- Needed: 300 a year.
- Purpose: hold a wire feeder on a welding robot's arm and keep welding current from passing between them.
- Datum: the first screw hole in the aluminium plate below. That plate is 10 mm thick and drilled for M5 at (0, 0), (135, 0), (0, 100) and (135, 100).
- The feeder's floor and foot above are 7.5 mm thick together and drilled for M5 at (35, −4), (185, −4), (35, 56) and (185, 56).
- The feeder covers x −50 to 258, y −40 to 184. The plate covers y −24 to 120. Up to 15 mm of height is free between them, but two M8 screw heads, 13 mm across and 8 mm high, stand on the plate under the feeder at (227, −6) and (227, 76).
- Load: 300 N in any direction, 120 mm above the feeder's floor.
- Spatter, dust, 5 to 45 °C.

No screw may join the two metal sides, so each side gets its own four screws into the pad. Phenolic laminate insulates, stays stiff when warm and takes a thread. It is routed from plate, and needs no mould.

Thickness follows from the screws. An M5 × 20 through the lower plate has 10 mm of thread, and an M5 × 18 from above has 10.5 mm. A 12 mm pad with through threads would take both, but it wouldn't be safe against a mix-up: an M5 × 20 put in from above can go 12.5 mm deep, and would meet the plate and let the welding current through. So the pad is 15 mm thick, which is all the height that is free, and its eight holes are blind, each drilled 12.6 mm deep from its own side and tapped 11 mm deep. That leaves 1.6 mm of laminate beyond the drill's point. The right screws stop 5 mm short of the feeder and 4.5 mm short of the plate. An M5 × 20 from above jams at the end of the thread, with its head about 1.5 mm proud. The lengths must still be kept in service, for a screw that jams doesn't clamp the feeder.

A side load tips the feeder over screws 60 mm apart: 300 × 120 / 60 / 2 = 300 N on each. Over a 4.2 mm core and 10 mm of thread that is about 2.3 MPa of shear, which the laminate bears easily.

The pad is 236 × 144 mm, enough to carry all eight screws with at least 20 mm to the edge.

The part in FreeCAD (millimetres):

```python
"""Feeder insulator. The datum, the first screw hole in the plate below, lies at x -295, y -20; the pad's underside is at z 134."""

import math
import FreeCAD as App
import Part
from FreeCAD import Vector

Z = Vector(0, 0, 1)
PITCH = {5: 0.8}
TAP_DRILL = {5: 4.2}
DRILL_POINT = 140


def grid(us, vs):
    return [(u, v) for u in us for v in vs]


def tapped(at, way, d, depth):
    """Tools for blind tapped holes: their mouths, the way the tool goes, the thread's diameter and its depth."""
    core = TAP_DRILL[d]
    drilled = depth + 2 * PITCH[d]  # Depth of the drill's full diameter
    point = core / 2 / math.tan(math.radians(DRILL_POINT / 2))
    tools = []
    for p in at:
        thread = Part.makeCylinder(d / 2, depth, p, way)
        drill = Part.makeCylinder(core / 2, drilled, p, way)
        tip = Part.makeCone(core / 2, 0, point, p + way * drilled, way)
        tools.append(thread.multiFuse([drill, tip]).removeSplitter())
    return tools


FEEDER_Z = (149, 387)
TRAY_Z, PAD_X = (124, 134), (-318, -82)
TRAY_Y = (-44, 100)
# Both patterns are blind, so that a lower screw put in from above can't bridge the pad
PAD_LOW_TAPS = tapped([Vector(x, y, TRAY_Z[1]) for x, y in grid((-295, -160), (-20, 80))], Z, 5, 11)
PAD_TOP_TAPS = tapped([Vector(x, y, FEEDER_Z[0]) for x, y in grid((-260, -110), (-24, 36))], -Z, 5, 11)

thickness = FEEDER_Z[0] - TRAY_Z[1]
insulator = Part.makeBox(PAD_X[1] - PAD_X[0], TRAY_Y[1] - TRAY_Y[0], thickness, Vector(PAD_X[0], TRAY_Y[0], TRAY_Z[1]))
insulator = insulator.makeFillet(4, [e for e in insulator.Edges if abs(e.Length - thickness) < 0.001])
insulator = insulator.cut(PAD_LOW_TAPS + PAD_TOP_TAPS)

result = insulator
Part.show(result)
```
